- Seals a cast cover to the rear end of a motor, against dust and splash; 5,000 a year.
- Metal face below: 140.8 square, R21.4 corners, rim 3.5 wide. The rim widens inward by 2 over 12 mm on each side, 21.5 from the side's middle, anticlockwise as seen from the cover. Above each widening the cover's edge has a pry notch, 7.5 wide and 2.2 deep, which presses no foam.
- Screws: four M5 at ±58.3 from the centre both ways, in bosses of 5 mm radius that join the rim's corners.
- The cover's stops are 5 wide and 1.3 high, and run from 3.2 mm beyond each screw's axis diagonally to the outer corner. They must touch metal.
- The cover is thin, so keep the closing force to a few hundred newtons.

With the gap fixed at 1.3 mm, the free thickness decides the squeeze. A 2 mm sheet gives up 0.7 mm, about a third, which takes up the unevenness of a cast cover. Soft foam needs only about 0.1 MPa for that: over roughly 2,000 mm² it comes to 200 N, or 50 N a screw.

The outline follows the rim, 0.2 mm inside its outer edge. Each screw hole is 5.5 mm and opens into a slit of the same width to the corner, which lets the stop through. The sealing line therefore passes inside the screws, where 2.25 mm of foam remains, and the screws themselves need no seal.

It is a flat shape with one thickness, so a steel-rule die cuts it from sheet.

CAD program (OpenSCAD, mm):

```openscad
// Cover gasket.

$fn = 192;

FRAME = 142;
HALF = FRAME / 2;
BODY_R = 22;
STOCK = 0.8;
CLEAR_5 = 5.5;
GASKET = 2;
GASKET_INSET = 0.2;
BOLT_CIRCLE = 165;
HOUSING_END = 256;
SHIELD_END = 300.5;
SHIELD_DRAFT = 0.75;
REAR_RIM = 3.5;
CORNER_BOSS = 5;
NOTCH_Y = -21.5;
NOTCH_DEPTH = 2;
NOTCH_RIB = 12;  // widens the gasket's land behind a notch
REAR_HALF = HALF - (SHIELD_END - HOUSING_END + STOCK) * tan(SHIELD_DRAFT);
REAR_R = BODY_R - HALF + REAR_HALF;
BOSS_FILLET = 2.1;
STRIP = 12;


module rounded_rectangle(x, y, r) {
    offset(r = r)
        square([x - 2 * r, y - 2 * r], center = true);
}


// A strip along the diagonal outside each corner screw: a cover's stop, or its room in the gasket.
module corner_strips(width) {
    for (angle = [45:90:315])
        rotate(angle)
            translate([BOLT_CIRCLE / 2, -width / 2])
                square([STRIP, width]);
}


// The opening of the rear shield, with a screw boss in each corner.
module compartment() {
    offset(r = BOSS_FILLET)
        offset(delta = -BOSS_FILLET)
            difference() {
                rounded_rectangle(2 * (REAR_HALF - REAR_RIM), 2 * (REAR_HALF - REAR_RIM), REAR_R - REAR_RIM);
                for (angle = [45:90:315])
                    rotate(angle)
                        hull()
                            for (x = [0, 2 * CORNER_BOSS])
                                translate([BOLT_CIRCLE / 2 + x, 0])
                                    circle(CORNER_BOSS);
            }
}


// A rib inside the rim behind each of the cover's pry notches.
module notch_ribs() {
    for (angle = [0:90:270])
        rotate(angle)
            translate([REAR_RIM - REAR_HALF, NOTCH_Y])
                rounded_rectangle(2 * NOTCH_DEPTH, NOTCH_RIB, 1.5);
}


module gasket() {
    linear_extrude(GASKET)
        difference() {
            union() {
                difference() {
                    rounded_rectangle(2 * (REAR_HALF - GASKET_INSET), 2 * (REAR_HALF - GASKET_INSET), REAR_R - GASKET_INSET);
                    compartment();
                }
                notch_ribs();
            }
            corner_strips(CLEAR_5);
            for (angle = [45:90:315])
                rotate(angle)
                    translate([BOLT_CIRCLE / 2, 0])
                        circle(CLEAR_5 / 2);
        }
}


gasket();
```
